- Keeps a 9.5 kg battery down in its tray when a hospital robot bumps over sills. Allow 2 g upward, about 190 N. The tray's own lips stop it sliding forward or back.
- Battery: 280 mm wide, 156 mm long, 112 mm high, with a hard case whose height varies a little.
- Its plugs stand out of one side. Seen along the robot, one begins 27 mm behind the battery's middle and the other 31 mm ahead of it.
- Tray: M3 threads 149 mm to each side of the middle, 14 mm ahead of it and 14 mm behind.
- A plastic cover lies 123 mm above the tray's face.
- Fitters take it off to change the battery, from above, with one key.
- One per robot, 200 a year, indoors.

A webbing strap would need a buckle, and there is only 11 mm between battery and cover. A bent steel hoop fits: 2 mm DC01, 115.5 mm high inside, which puts its top at 117.5 mm. The 3.5 mm left over the battery is for a 5 mm foam pad, squeezed by 1.5 mm, so cases of slightly different height are all held.

The plugs set the width. They leave 58 mm between them, off centre, and a 50 mm strap passes with 2 mm on the tighter side.

Inside it is 282 mm wide, 1 mm clear of the case each side, so it drops on easily and still stops the battery shifting sideways. The feet turn outward, where a key reaches them from above, with two 3.4 mm holes each. At 190 N every M3 screw holds about 48 N. The strap is zinc plated after bending.

The model, in CadQuery:

```python
"""Battery strap."""

import cadquery as cq

BATTERY = (280, 156, 112)
STRAP_W = 50
STRAP_T = 2
STRAP_BOLTS = (298, 28)
FOAM_SQUEEZED = 3.5
CLEAR = {3: 3.4, 4: 4.5, 5: 5.5, 6: 6.6, 8: 9, 12: 13.5}

BATTERY_TRAY_HALF_W = STRAP_BOLTS[0] / 2 + 7
STRAP_H = BATTERY[2] + FOAM_SQUEEZED

x, top, end = BATTERY[0] / 2 + 1, STRAP_H, BATTERY_TRAY_HALF_W


def inside_bend(edge):
    c = edge.Center()
    return abs(c.x) < end - 1 and STRAP_T / 2 < c.z < top + STRAP_T / 2


def outside_bend(edge):
    c = edge.Center()
    return abs(c.x) < end - 1 and not STRAP_T / 2 < c.z < top + STRAP_T / 2


strap = (
    cq.Workplane("XZ")
    .polyline(
        [
            (-end, 0),
            (-x, 0),
            (-x, top),
            (x, top),
            (x, 0),
            (end, 0),
            (end, STRAP_T),
            (x + STRAP_T, STRAP_T),
            (x + STRAP_T, top + STRAP_T),
            (-x - STRAP_T, top + STRAP_T),
            (-x - STRAP_T, STRAP_T),
            (-end, STRAP_T),
        ]
    )
    .close()
    .extrude(STRAP_W / 2, both=True)
)
strap = strap.edges("|Y").filter(inside_bend).fillet(STRAP_T)
strap = strap.edges("|Y").filter(outside_bend).fillet(2 * STRAP_T)
strap = (
    strap.copyWorkplane(cq.Workplane("XY", origin=(0, 0, STRAP_T)))
    .rarray(*STRAP_BOLTS, 2, 2)
    .hole(CLEAR[3], STRAP_T)
)

result = strap
```
